A sliding table needs a flag that darkens slotted light sensors, 600 a year. Use x from the table's middle along the travel, y from the stage's mid-plane, z from its underside.

The table has M3 threads in its underside, z 45, at x 0, y 31 and 38. The sensors' slots are centred on y 57, 6 mm wide, open upwards from z 18.5 to 24.5. Two guide blocks hang under the table over y 25 to 59 and down to z 25.5. They leave a gap only from x -7 to 7. The table is 95 mm long and is lowered onto the blocks with the flag already screwed on. Until the blocks are screwed to the table, they can slide along their rail.

After a limit sensor trips, the table can still run 8 mm to its buffers and squeeze them by up to 8 mm. The sensor must stay dark all that way, in both directions of travel. The sensors can be shifted lengthwise to suit. There is no load beyond the flag's own weight.

The gap between the blocks is 14 mm, but the sensor must stay covered over 16 mm of travel. One straight strip cannot do both. So the stem is 13 mm wide, with 0.5 mm of air each side, and widens below the blocks into a blade 18 mm long: the 16 mm needed and 2 mm to spare. To let the blade down between them, each block is first slid 3 mm aside. The gap is then 20 mm, 1 mm more than the blade at each end.

The blade is 5 mm high, from z 19.5 to 24.5. That leaves 1 mm to the slot's floor and 1 mm under the blocks. Being symmetrical about x 0, it serves the limits at both ends.

With no load to carry, 1 mm DC01 sheet is enough. It is laser-cut, bent once into an L and zinc plated. The upper leg lies flat under the table with two M3 clearance holes. Once tight, the two screws keep the flag from turning. Until then, 0.2 mm of play each way in holes only 7 mm apart lets the stem swing 1.3 mm to either side, more than its 0.5 mm of air. So before the screws are tightened, the stem is set midway between the table's ends, 41 mm from each, within 0.2 mm. The blade stands in the middle of the 6 mm slot, 2.5 mm from either side.

The model, in CadQuery:

```python
"""Flag. x from the table's middle, y from the stage's mid-plane, z from its underside."""

import cadquery as cq

CLEAR = {3: 3.4, 4: 4.5, 5: 5.5, 6: 6.6}
OVERTRAVEL, LIMIT_PAST = 10, 2  # from each end of the stroke to the buffers, and to the limit switch
BUFFER_GIVE = 8  # all metal stays so far apart when the buffers are met
SEAT_Z = 21
BLOCK_H = 24
BLOCK_TOP = SEAT_Z + BLOCK_H
SENSOR_Y = 57
FLAG_W, FLAG_T, FLAG_R, FLAG_Y0, FLAG_Z0, FLAG_CORNER = 13, 1, 1, 27, 19.5, 1.5
FLAG_HOLES_Y = (31, 38)
BLADE_H, BLADE_R, BLADE_SPARE = 5, 0.5, 2  # the flag's lower end, which reaches under the guide blocks
BLADE_L = OVERTRAVEL - LIMIT_PAST + BUFFER_GIVE + BLADE_SPARE  # a limit stays dark however far the buffers give

out = SENSOR_Y + FLAG_T / 2
blade_top = FLAG_Z0 + BLADE_H

blade = cq.Workplane("XY", origin=(0, SENSOR_Y, FLAG_Z0)).box(
    BLADE_L, FLAG_T, BLADE_H, centered=(True, True, False)
)

flag = (
    cq.Workplane("YZ")
    .polyline([
        (FLAG_Y0, BLOCK_TOP), (FLAG_Y0, BLOCK_TOP - FLAG_T), (out - FLAG_T, BLOCK_TOP - FLAG_T),
        (out - FLAG_T, FLAG_Z0), (out, FLAG_Z0), (out, BLOCK_TOP),
    ])
    .close()
    .extrude(FLAG_W / 2, both=True)
    .edges(cq.selectors.NearestToPointSelector((0, out, BLOCK_TOP)))
    .fillet(FLAG_R + FLAG_T)
    .edges(cq.selectors.NearestToPointSelector((0, out - FLAG_T, BLOCK_TOP - FLAG_T)))
    .fillet(FLAG_R)
    .union(blade)
)

flag = (
    flag.edges("|Y")
    .edges(cq.selectors.BoxSelector(
        (-BLADE_L, out - 2 * FLAG_T, blade_top - 0.1), (BLADE_L, out + FLAG_T, blade_top + 0.1)
    ))
    .fillet(BLADE_R)
    .edges("(|Z and <Y) or (|Y and <Z)")
    .fillet(FLAG_CORNER)
)

holes = (
    cq.Workplane("XY", origin=(0, 0, BLOCK_TOP))
    .pushPoints([(0, y) for y in FLAG_HOLES_Y])
    .circle(CLEAR[3] / 2)
    .extrude(-FLAG_T)
)

result = flag.cut(holes)
```
